Beside the needle of an autosampler, a thin rod with a foot holds each vial down. The rod slides through an aluminium arm and must not wear it.

- The rod is stainless steel, 2.96 mm across, with a stroke of 40 mm.
- The arm is 15 mm thick there. Other holes nearby leave room for a hole of up to 6 mm.
- A flag on the rod stops on the arm's top, and the foot stops on its underside, so nothing may stand proud.
- The foot presses with 7.4 N, 10 mm to the side of the rod.
- No grease or oil, since the rod works over the samples.
- One million strokes; 400 a year.

The side load is small: 7.4 N at 10 mm is 74 N·mm, and over the arm's full 15 mm that puts about 5 N on each end. So I use the whole thickness and stop flush with both faces, where flag and foot come to rest.

Phosphor bronze runs on stainless steel without grease at such a load; whether it does so for a million strokes must be tested. It is turned from bar, 5.03 mm outside for a press fit in a 5 mm hole, which leaves a wall of 1 mm.

The bore is 3 mm, 0.04 over the rod. Pressing closes it a little, so the reamer goes through once more afterwards. Lead-ins of 0.3 mm at both ends of the bore keep the rod from catching on an edge, and the same chamfer outside starts the bush straight in its hole.

The model, in build123d:

```python
"""Stripper bush."""

import math
from build123d import *

Z = Vector(0, 0, 1)
DRILL_POINT = 118
CONE = math.tan(math.radians(90 - DRILL_POINT / 2))  # the slope of a drill's point
LEAD_IN = 0.3
PRESS = 0.03  # on a bush's outside; its reamer goes through again after pressing
ARM_H = 15
STRIPPER_BUSH_OD = 5
STRIPPER_D = 3


def outline(corners, plane=Plane.XY):
    """A sketch through corners (u, v) or (u, v, radius)."""
    with BuildSketch() as shape:
        Polygon(*[c[:2] for c in corners], align=None)
        for u, v, radius in (c for c in corners if len(c) > 2):
            fillet(shape.vertices().sort_by_distance((u, v, 0))[0], radius)
    return plane * shape.sketch


def turned(profile):
    """Revolves the profile (radius, z) about z."""
    revolve(outline(profile, Plane.XZ), Axis.Z)


def point_length(d):
    return d / 2 * CONE


def drilled(at, along, d, depth, lead=0.0, point=False):
    """A hole from at, with a 45 degree lead-in and the drill's point if asked."""
    mouth = [(d / 2 + lead, 0), (d / 2, lead)] if lead else [(d / 2, 0)]
    frame = Plane(at, z_dir=along)
    section = outline([(0, 0), *mouth, (d / 2, depth), (0, depth + point * point_length(d))], Plane(at, x_dir=frame.x_dir, z_dir=-frame.y_dir))
    revolve(section, Axis(at, along), mode=Mode.SUBTRACT)


def sleeve_profile(outer, bore, z0, z1, edge=LEAD_IN):
    return [(bore / 2, z0), (outer / 2 - edge, z0), (outer / 2, z0 + edge), (outer / 2, z1 - edge), (outer / 2 - edge, z1), (bore / 2, z1)]


STRIPPER_BUSH = (STRIPPER_BUSH_OD + PRESS, STRIPPER_D, ARM_H)


def bush_bore(bore, length):
    for z, way in ((0, Z), (length, -Z)):
        drilled((0, 0, z), way, bore, length, LEAD_IN)


def bush(outer, bore, length):
    turned(sleeve_profile(outer, bore, 0, length))
    bush_bore(bore, length)


with BuildPart() as part:
    bush(*STRIPPER_BUSH)

result = part.part
```
